This panel closes the back of a robot's base and carries everything that plugs in there. The base has a flat pad of 176 × 140 mm round an opening of 156 × 104, with a rubber gasket between. Seen from behind, and measured from the pad's centre, the panel holds a size 16 B socket 22 mm left and 20 up (cut-out 82 × 35, four M4 screws on 103 × 32). Inside, it carries a circuit board 40 right and 28 down, with holes on 56 × 28, and a cable bracket with two M5 screws 16 apart, centred 36 left and 12 down. People tug at the leads by hand, with up to 200 N. We need 300 a year, tight against dust and splashes.

Everything here is a flat pattern of holes, so the panel is one laser-cut piece of DC01 sheet, 176 × 140 mm with 8 mm corners, painted.

The thickness comes from the threads. Socket and bracket are screwed into the sheet itself, which saves loose nuts behind a panel that is fitted blind. At 4 mm an M4 finds nearly six turns and an M5 five, enough for a hand's tug.

The board stands off on pressed-in spacers, for which there are four 4.2 mm holes. Four M5 screws on 160 × 124 hold the panel; they lie outside the opening, so they press on the gasket and their holes don't lead into the base. The threads for socket and bracket and the spacers do go right through the sheet inside the opening, so every screw in them goes in with thread locker, which seals it.

The model, in OpenSCAD:

```openscad
// Connector panel, drawn in its place on the robot: x forward, y to the robot's left, z up from the base's underside along J1, the axis on which the robot turns.
//
// The pad's centre lies at (-175, 0, 122). Places on PANEL_ON run left and down from there, as seen from behind.

$fn = 96;

SQUEEZED = 1.2;
M4_TAP = 4;
M5_TAP = 5;
M5_CLEARANCE = 5.5;

BASE_REAR = -172;
PANEL_ON = [BASE_REAR - 3, 0, 122];
PANEL = [176, 140];
PANEL_SHEET = 4;
CORNER = 8;
PANEL_HOLES = [160, 124];

// cut-out of a size 16 B rectangular connector
PLUG_AT = [22, -20];
PLUG_WINDOW = [82, 35];
PLUG_CORNER = 3;
PLUG_HOLES = [103, 32];

BOARD_HOLES = [56, 28];
BOARD_AT = [-40, 28];
BOARD_HOLE = 4.2;

// of the bracket on which the leads that twist with J1 are tied
BRACKET_HOLES = [[-8, 0], [8, 0]];
ANCHOR_AT = [36, PANEL_ON.z - 110];

module backward(origin) {
    translate(origin) rotate([-90, 0, 90]) children();
}

module grid(size) {
    for (u = [-1, 1], v = [-1, 1])
        translate([u * size.x / 2, v * size.y / 2]) children();
}

module rounded(size, radius) {
    offset(r = radius)
        square([size.x - 2 * radius, size.y - 2 * radius], center = true);
}

module panel() {
    linear_extrude(PANEL_SHEET)
        difference() {
            rounded(PANEL, CORNER);
            grid(PANEL_HOLES) circle(d = M5_CLEARANCE);

            translate(PLUG_AT) {
                rounded(PLUG_WINDOW, PLUG_CORNER);
                grid(PLUG_HOLES) circle(d = M4_TAP);
            }

            translate(ANCHOR_AT)
                for (spot = BRACKET_HOLES)
                    translate(spot) circle(d = M5_TAP);

            translate(BOARD_AT)
                grid(BOARD_HOLES) circle(d = BOARD_HOLE);
        }
}

backward(PANEL_ON)
    translate([0, 0, SQUEEZED])
        panel();
```
